Bolted to the side of a sliding shelf, this rail rolls in a middle rail on two rows of 3.5 mm balls, 8.73 mm above and below mid-height and 4.2 mm from the shelf's side. Measured from the shelf's front when shut, 5 mm clearance holes for M4 in the side lie at 74.8, 334.8 and 564.8 mm, a release lever needs 3 mm rivets at 351.5 and 363.5, the middle rail runs from 6 to 594, with a 12 mm wide tab at its front that reaches to 7.3 mm from the side, and a soft bumper starts at 594, with a hollow lobe 9.6 mm wide ahead of it, centred at 590.5 and standing 2.3 to 6.8 mm from the side. The rail must push the middle one home, snap over the lobe to hold the shelf shut, and find its way back in after removal; it bears 34 N m, and 20,000 are needed a year.

It has to be slim enough to run between the inner balls, yet bear 34 N m. I roll S355 strip, 1.2 mm thick, to a channel 15 mm high and 7.5 mm deep, with raceways outside, and zinc plate it. Its modulus of about 127 mm³ gives 270 MPa, below the 355 at yield, without counting on the shelf's side.

At the front a tab, 10 by 10 mm, is bent up from the web. It stands before the middle rail's end and takes that rail home.

At the tail the web stops 5 mm short and the flanges run on as prongs. Pinched in by 2.2 mm each, they leave 7.2 mm between them, so they snap over the 9.6 mm lobe. The same pinch and the bevelled lips lead the rail back in.

Round 4 mm holes take press-in studs, which sit flush inside. Two more groups of one round and two slotted holes lie in the web.

The part in FreeCAD (millimetres):

```python
"""Inner rail. The tab at its front takes the middle rail home.

x runs back from the tab's outer face, 4.8 mm behind the shelf's front; z = 0 is the shelf's side.
"""

from math import cos, radians, sin
import FreeCAD as App
import Part
from FreeCAD import Vector

M4 = 4
M4_CLEAR = 4.5
RIVET_HOLE = 3.1
STRIP, CORNER_R = 1.2, 1
MIDDLE_T = 1.5
CORNER = STRIP + CORNER_R
OUTER_H = 32
INNER_LIP = 1.3
BALL_D = 3.5  # picked within 0.03 to suit each run of rails; one size here
RACE_R, WRAP = 1.8, 30  # a raceway holds its ball WRAP degrees to each side
SEAT = RACE_R - BALL_D / 2  # from a ball's centre to its raceway's, so that it touches both rails
TO_CORNER = CORNER + RACE_R
TO_RACE = MIDDLE_T + 2 * RACE_R
SIN, COS = sin(radians(WRAP)), cos(radians(WRAP))
OUTER_ROW_Y = OUTER_H / 2 - STRIP - BALL_D / 2
INNER_ROW_Y = OUTER_ROW_Y + 2 * SEAT - TO_RACE * COS
INNER_BACK = INNER_ROW_Y + SEAT - TO_CORNER * COS  # half the flat of the web
INNER_DEPTH = CORNER + 2 * TO_CORNER * SIN + INNER_LIP
STAGE = 300  # travel of each of the two stages
MIDDLE_L = 588
INNER_L = MIDDLE_L + STRIP  # shut, its tail lies level with the middle rail's
INNER_TAB = 10, 10
PRONG_L, PINCH, BEVEL = 5, 2.2, 1.6  # the inner rail's tail
LEVER_X = STRIP + STAGE + MIDDLE_T
RIVETS = [44, 56]
GROUP = [(0, M4_CLEAR, M4_CLEAR), (10, M4_CLEAR, 7.5), (25, 9.5, M4_CLEAR)]  # fixing holes, from the round one back
INNER_GROUPS = [26, 253]
STUDS = [70, 330, 560]  # flush in the inner rail; right out, the last two stand at the ball clusters
INNER_HOLES = ([(at + x, along, across) for at in INNER_GROUPS for x, along, across in GROUP]
               + [(x, M4, M4) for x in STUDS] + [(LEVER_X + x, RIVET_HOLE, RIVET_HOLE) for x in RIVETS])


def polar(centre, radius, angle):
    """The point at an angle on a circle."""
    return centre + Vector(0, radius * cos(radians(angle)), radius * sin(radians(angle)))


def arc(centre, radius, first, last):
    """The arc of a circle from one angle to another."""
    return Part.Arc(
        polar(centre, radius, first),
        polar(centre, radius, (first + last) / 2),
        polar(centre, radius, last),
    ).toShape()


def half_section(start, web=True):
    """Half a channel of one thickness, or its flange alone, drawn at x = start."""
    low = Vector(start, INNER_BACK, CORNER)
    race = Vector(start, INNER_ROW_Y + SEAT, CORNER + TO_CORNER * SIN)
    high = Vector(start, INNER_BACK, CORNER + 2 * TO_CORNER * SIN)
    back = [Vector(start, INNER_BACK, STRIP), Vector(start, INNER_BACK, 0)]
    if web:
        back[1:1] = [Vector(start, 0, STRIP), Vector(start, 0, 0)]
    return Part.Face(Part.Wire([
        # up the ball's side
        arc(low, CORNER, -90, WRAP),
        arc(race, RACE_R, 180 + WRAP, 180 - WRAP),
        arc(high, CORNER, -WRAP, 0),
        # round the lip
        Part.makePolygon([
            polar(high, CORNER, 0),
            Vector(start, INNER_BACK + CORNER, INNER_DEPTH),
            Vector(start, INNER_BACK + CORNER_R, INNER_DEPTH),
            polar(high, CORNER_R, 0),
        ]),
        # down the inside
        arc(high, CORNER_R, 0, -WRAP),
        arc(race, RACE_R + STRIP, 180 - WRAP, 180 + WRAP),
        arc(low, CORNER_R, WRAP, -90),
        Part.makePolygon(back),
    ]))


def channel(start, end, web=True, pinch=0):
    """A symmetric section along x from start to end, with its back on z = 0. Without the web its flanges may lean in by pinch."""
    half = half_section(start, web).extrude(Vector(end - start, -pinch, 0))
    return half.fuse(half.mirror(Vector(0, 0, 0), Vector(0, 1, 0))).removeSplitter()


def slot(length, width):
    """A slot's cutter along x, centred on the origin."""
    r = width / 2
    d = length / 2 - r
    outline = Part.Wire([
        Part.makeLine(Vector(-d, -r, 0), Vector(d, -r, 0)),
        Part.Arc(Vector(d, -r, 0), Vector(d + r, 0, 0), Vector(d, r, 0)).toShape(),
        Part.makeLine(Vector(d, r, 0), Vector(-d, r, 0)),
        Part.Arc(Vector(-d, r, 0), Vector(-d - r, 0, 0), Vector(-d, -r, 0)).toShape(),
    ])
    return Part.Face(outline).extrude(Vector(0, 0, STRIP))


def rail(start, end, holes):
    """A rail as it is rolled, with its back on z = 0."""
    part = channel(start, end)
    for x, along, across in holes:
        if along == across:
            hole = Part.makeCylinder(along / 2, STRIP)
        else:
            hole = slot(max(along, across), min(along, across))
            if across > along:
                hole.rotate(Vector(0, 0, 0), Vector(0, 0, 1), 90)
        hole.translate(Vector(x, 0, 0))
        part = part.cut(hole)
    return part


def tab(thickness, radius, width, height):
    """The end of a web, bent up with its outer face on x = 0."""
    corner = thickness + radius
    y = -width / 2
    outer = corner - corner * cos(radians(45))
    inside = corner - radius * cos(radians(45))
    outline = Part.Wire([
        Part.makeLine(Vector(2 * corner, y, 0), Vector(corner, y, 0)),
        Part.Arc(Vector(corner, y, 0), Vector(outer, y, outer), Vector(0, y, corner)).toShape(),
        Part.makePolygon([
            Vector(0, y, corner),
            Vector(0, y, height),
            Vector(thickness, y, height),
            Vector(thickness, y, corner),
        ]),
        Part.Arc(Vector(thickness, y, corner), Vector(inside, y, inside), Vector(corner, y, thickness)).toShape(),
        Part.makePolygon([
            Vector(corner, y, thickness),
            Vector(2 * corner, y, thickness),
            Vector(2 * corner, y, 0),
        ]),
    ])
    return Part.Face(outline).extrude(Vector(0, width, 0))


def prongs(pinch):
    """The inner rail's flanges run on past its web, with bevelled lips. Pinched in, they lead it into the slide and catch behind the bumper's lobe"""
    bevel = Part.Face(Part.makePolygon([
        Vector(INNER_L - PRONG_L, -INNER_ROW_Y, INNER_DEPTH),
        Vector(INNER_L, -INNER_ROW_Y, INNER_DEPTH - BEVEL),
        Vector(INNER_L, -INNER_ROW_Y, INNER_DEPTH),
        Vector(INNER_L - PRONG_L, -INNER_ROW_Y, INNER_DEPTH),
    ])).extrude(Vector(0, 2 * INNER_ROW_Y, 0))
    return channel(INNER_L - PRONG_L, INNER_L, web=False, pinch=pinch).cut(bevel)


inner = (
    rail(CORNER, INNER_L - PRONG_L, INNER_HOLES)
    .fuse(tab(STRIP, CORNER_R, *INNER_TAB))
    .fuse(prongs(PINCH))
    .removeSplitter()
)

result = inner
Part.show(result)
```
